- Closes the front end of a hollow side beam on a tracked carrier and guides the sliding arm that holds the track's front idler.
- Datum: the beam's centreline and its square-cut front end. The beam is 60 mm wide and 140 high.
- The arm is a 40 × 60 × 5 mm EN 10219 hollow section, skimmed on all four sides to 39 × 59 mm (width × height) and centred 17 mm above the datum. Its corners are rolled to a radius of 10 mm, give or take 2, and the skimmed flats meet them at an edge. It must slide freely without rocking.
- A lever across the arm's nose stands 30 mm ahead of the beam's end. It must be able to move back at least 20 mm to release the track.
- The arm's tail has its own guides, 230 mm behind the beam's end.
- Worst load: 5 kN upward at the idler axle, up to 275 mm ahead of the beam's end.
- Mud, water and grease.
- 200 a year.

The plate is the arm's pivot, so its window carries more than the idler does: 5 kN × 505/234 = 10.8 kN.

I make it from 8 mm S355, laser cut and welded to the beam. That thickness leaves the lever 22 mm of travel, 2 more than asked. The arm's flat is narrowest where its corners are rolled at 12 mm, and then bears on 22.9 × 8 mm, which gives 59 MPa.

A laser edge is too rough for a sliding fit, so the window is cut undersize and milled to 39.4 × 59.4 mm, with 0.2 mm of play on each side. Its corners have a 5 mm radius, which keeps the 0.2 mm for every such tube. An 8 mm radius would be too round: the ends of the arm's flats would touch there first, with only 0.07 mm of play, and an arm whose own corners are rolled at 8 mm would be 0.4 mm too big there and wouldn't go in.

The outline is 66 × 146 mm. It stands 3 mm proud of the beam all round, which gives the weld a ledge.

CAD program (CadQuery, mm):

```python
"""Guide plate. Closes the beam's front, and is welded on over a gauge bar. Its window guides the slider and takes the idler's tilt. stock is what the laser leaves in it for milling; at 0 the window is drawn finished."""

import cadquery as cq

BEAM_TUBE = (60, 140, 3)
PLATE_T = 8
BEAM_TOP = 235
BEAM_Z = BEAM_TOP - BEAM_TUBE[1] / 2
SLIDER_W = 39
SLIDER_H = 59
SLIDER_Z = 182
WINDOW_PLAY = 0.2
WINDOW_R = 5  # clears the ends of the slider's flats, whose corners are rolled at 8 to 12
stock = 0

play = WINDOW_PLAY - stock
window = (
    cq.Workplane("XY")
    .center(0, SLIDER_Z - BEAM_Z)
    .rect(SLIDER_W + 2 * play, SLIDER_H + 2 * play)
    .extrude(PLATE_T)
    .edges("|Z")
    .fillet(WINDOW_R - stock)
)
plate = (
    cq.Workplane("XY")
    .rect(BEAM_TUBE[0] + 6, BEAM_TUBE[1] + 6)
    .extrude(PLATE_T)
    .edges("|Z")
    .fillet(PLATE_T)
    .cut(window)
)

result = plate
```
